- Fixed in the foam lid of a carrying case, this piece drops into a latch on the base and is held by a sliding bolt.
- Datum: middle of the latch's width, on the parting plane of lid and base, in the case's front face; y up, z outward, mm.
- Lid pocket: 12 wide, 3.1 thick, 15.5 deep, centred on z −11.1.
- Latch opening: 13.4 wide, its front edge at z −9.2, through a top wall 1.5 thick. Inside, there is room down to y −12.
- Bolt: y −1.95 to −6.2. Shut, its tip stands 2.6 from the middle, on the right in one latch and on the left in the other. It withdraws 5, and has a 45° ramp on top that ends 6.2 from the middle.
- Load: 20 N upward, when the packed case is lifted by its lid.
- Quantity: 4,000 a year.

The bolt comes from either side, so the catch is a symmetrical T and one mould serves both latches. It is a flat PC-ABS moulding, 3 mm thick, that lies wholly in one mould half under a plain plate.

The neck is 4.6 wide and passes the bolt's tip with 0.3 to spare; 20 N on 4.6 x 3 is 1.4 MPa, and as the pull lies 4.3 off the middle, bending adds 8 MPa. The head is 12 wide and 4 deep, and its upper face lies 0.3 below the bolt. Only one side of it is held, so it bends: about 20 N x 2 mm on a 3 x 4 section, or 5 MPa. Its lower corners have a radius of 3.5 and ride down the ramp to push the bolt back.

Above the neck the full 12 mm width stands in the latch's opening and keeps the lid within 0.7 sideways. The anchor reaches 15 into the lid. Its bond covers about 450 mm², so the pull is 0.04 MPa.

CAD program (OpenSCAD, mm):

```openscad
// Latch catch.

$fn = 96;

DRAFT = 1;
LATCH_WALL = 1.5;
CATCH_Y = 11.1;
CATCH_T = 3;
CATCH_W = 12;
CATCH_NECK = 4.6;
CATCH_HEAD = [-6.5, -10.5];

half = CATCH_W / 2;
neck = CATCH_NECK / 2;
hook = CATCH_HEAD[0];
end = CATCH_HEAD[1];

// Each corner is [x, y, radius], clockwise from the top right.
side = [
    [half, 15, 1],
    [half, -LATCH_WALL, 0.5],
    [neck, -LATCH_WALL, 0.5],
    [neck, hook, 0.3],
    [half, hook, 0.4],
    [half, end, 3.5]
];

function xy(p) = [p[0], p[1]];
function direction(p, q) = (xy(q) - xy(p)) / norm(xy(q) - xy(p));

// The points round the square corners, moved in by inset, at height z.
function outline(corners, inset = 0, z = 0) = [
    for (k = [0 : len(corners) - 1])
        let (
            n = len(corners),
            steps = $fn / 4,
            p = corners[k],
            a = direction(corners[(k + n - 1) % n], p),
            b = direction(p, corners[(k + 1) % n]),
            moved = xy(p) + inset * [a[1] + b[1], -a[0] - b[0]],
            r = p[2] + inset * cross(a, b),  // outer corners shrink, inner ones grow
            centre = moved + (b - a) * r
        )
        for (i = [0 : steps])
            let (
                t = 90 * i / steps,
                q = centre + r * (a * sin(t) - b * cos(t))
            )
            [q[0], q[1], z]
];

// The outline extruded from z0 up to z1, narrowing by the draft.
module prism(corners, z0, z1, draft = DRAFT) {
    bottom = outline(corners, 0, z0);
    top = outline(corners, (z1 - z0) * tan(draft), z1);
    n = len(bottom);
    polyhedron(
        points = concat(bottom, top),
        faces = concat(
            [[for (i = [n - 1 : -1 : 0]) i]],
            [[for (i = [0 : n - 1]) n + i]],
            [for (i = [0 : n - 1]) let (j = (i + 1) % n) [i, j, n + j, n + i]]
        ),
        convexity = 4
    );
}

// a T, with its anchor in the lid
prism(
    concat(side, [for (i = [len(side) - 1 : -1 : 0]) [-side[i][0], side[i][1], side[i][2]]]),
    -CATCH_Y - CATCH_T / 2,
    CATCH_T / 2 - CATCH_Y
);
```
